A 13.5 kg battery drops into a spraying drone from above, and this part guides it, carries it and gives its latches something to catch; flight and landing double its weight. Datum is the middle of the battery's foot. The drone's deck has its top face 188 mm higher, with an opening 247 x 143 mm and M4 threads at ±138 mm across and ±30 mm along. The battery is 244 mm across; over its lowest 24 mm it tapers to a foot 216 mm across. Each side has an upright groove 101 mm wide, wider at the foot, and the groove floors are 235.4 mm apart. A latch 38 mm wide stands 1 mm out of each groove floor and catches upward, with its edge 161.9 mm above the foot. The battery is changed many times a day, in dust and spray. One goes into each of 400 drones a year.

The grooves suggest a strap: down one side, under the foot and up the other. I fold it as a hat section from one 2 mm sheet, 100 mm wide, so it has 1 mm of play across the groove. The walls stand 236 mm apart, 0.3 mm off each groove floor, and lie within the battery's own width. They pass the deck's opening without touching it.

Flanges reach out to ±150 mm and rest on the deck, so the weight bears on metal and the four M4 screws only keep the cradle in place. Each latch catches the upper edge of a 42 x 12.5 mm window, at 162.5 mm, which is 0.6 mm above the latch. Powder coating takes up to 0.2 mm of that, half on the floor and half on the edge, and the fold can be 0.3 mm out, so at least 0.1 mm is left. An edge at 162 mm would have only 0.1 mm to give; a latch might not spring out, and the battery would be loose. That window's edges stay square. A larger window below saves weight; its edges and the sheet's outline have a 0.4 mm chamfer so they don't scrape a hand. The window has it on both faces of the wall, as a hand reaches the inner edges when the battery is out.

Four bends at 3 mm inside radius suit 5052-H32, which folds without cracking. At 400 a year laser and brake need no tool of their own. Powder coating finishes it.

The model, in build123d:

```python
"""Battery cradle. A hat section; its walls run in the battery's side grooves, and the battery's latches catch in their top windows."""

import math
from build123d import *

ARM_Z = 386
SIDES = (-1, 1)
CLEAR = {3: 3.4, 4: 4.5, 5: 5.5, 6: 6.6}  # clearance holes
TUBE_H = 40
PLATE_T = 4
EDGE_BREAK = 0.4  # on the sheet's outline and both faces of the larger windows
DECK_Z = ARM_Z + TUBE_H / 2
DECK_TOP = DECK_Z + PLATE_T
BAY_Y = 222
BATTERY_Z = 222
CRADLE_T, CRADLE_R, CRADLE_W, CRADLE_L, CRADLE_FLANGE = 2, 3, 236, 100, 150
CRADLE_SCREWS, LATCH_Z, LATCH_W = (138, 30), 384, 40
CUT = Mode.SUBTRACT


def both_sides(points):
    return [(side * x, y) for side in SIDES for x, y in points]


def whole(half):
    """A symmetric outline from its right half."""
    return [*half, *((-x, y) for x, y in reversed(half))]


CRADLE_BOLTS = both_sides([(CRADLE_SCREWS[0], BAY_Y + side * CRADLE_SCREWS[1]) for side in SIDES])
CRADLE_H = DECK_TOP - BATTERY_Z
CRADLE_WINDOWS = ((LATCH_Z - BATTERY_Z - 5.75, 12.5, LATCH_W + 2), (75, 100, 56))  # in each wall: height of the middle, height, length; the upper edge is 0.5 above LATCH_Z, for coating and fold

inner, outer = CRADLE_W / 2, CRADLE_W / 2 + CRADLE_T
with BuildPart() as cradle:
    with BuildSketch(Plane.XZ) as section:
        Polygon(*whole([(outer, -CRADLE_T), (outer, CRADLE_H), (CRADLE_FLANGE, CRADLE_H), (CRADLE_FLANGE, CRADLE_H + CRADLE_T), (inner, CRADLE_H + CRADLE_T), (inner, 0)]), align=None)
        for x, z, radius in ((inner, 0, CRADLE_R), (outer, CRADLE_H, CRADLE_R), (outer, -CRADLE_T, CRADLE_R + CRADLE_T), (inner, CRADLE_H + CRADLE_T, CRADLE_R + CRADLE_T)):
            fillet([v for v in section.vertices() if math.dist((abs(v.X), v.Y), (x, z)) < 0.1], radius)
        chamfer([v for v in section.vertices() if abs(v.X) > CRADLE_FLANGE - 0.1], EDGE_BREAK)
    extrude(amount=CRADLE_L / 2, both=True)
    chamfer([edge for n in (0, -1) for edge in cradle.faces().sort_by(Axis.Y)[n].edges()], EDGE_BREAK)
    with BuildSketch(Plane.YZ):
        for middle, height, length in CRADLE_WINDOWS:
            with Locations((0, middle)):
                RectangleRounded(length, height, 1)
    extrude(amount=CRADLE_W, both=True, mode=CUT)
    walls = cradle.faces().filter_by(lambda face: inner - 0.01 < abs(face.center().X) < outer + 0.01 and face.inner_wires())  # both faces of each
    chamfer([edge for wall in walls for edge in wall.inner_wires().sort_by(Axis.Z)[0].edges()], EDGE_BREAK)  # the latches' windows stay square
    with Locations(*[(x, y - BAY_Y) for x, y in CRADLE_BOLTS]):
        Hole(CLEAR[4] / 2)

result = cradle.part
```
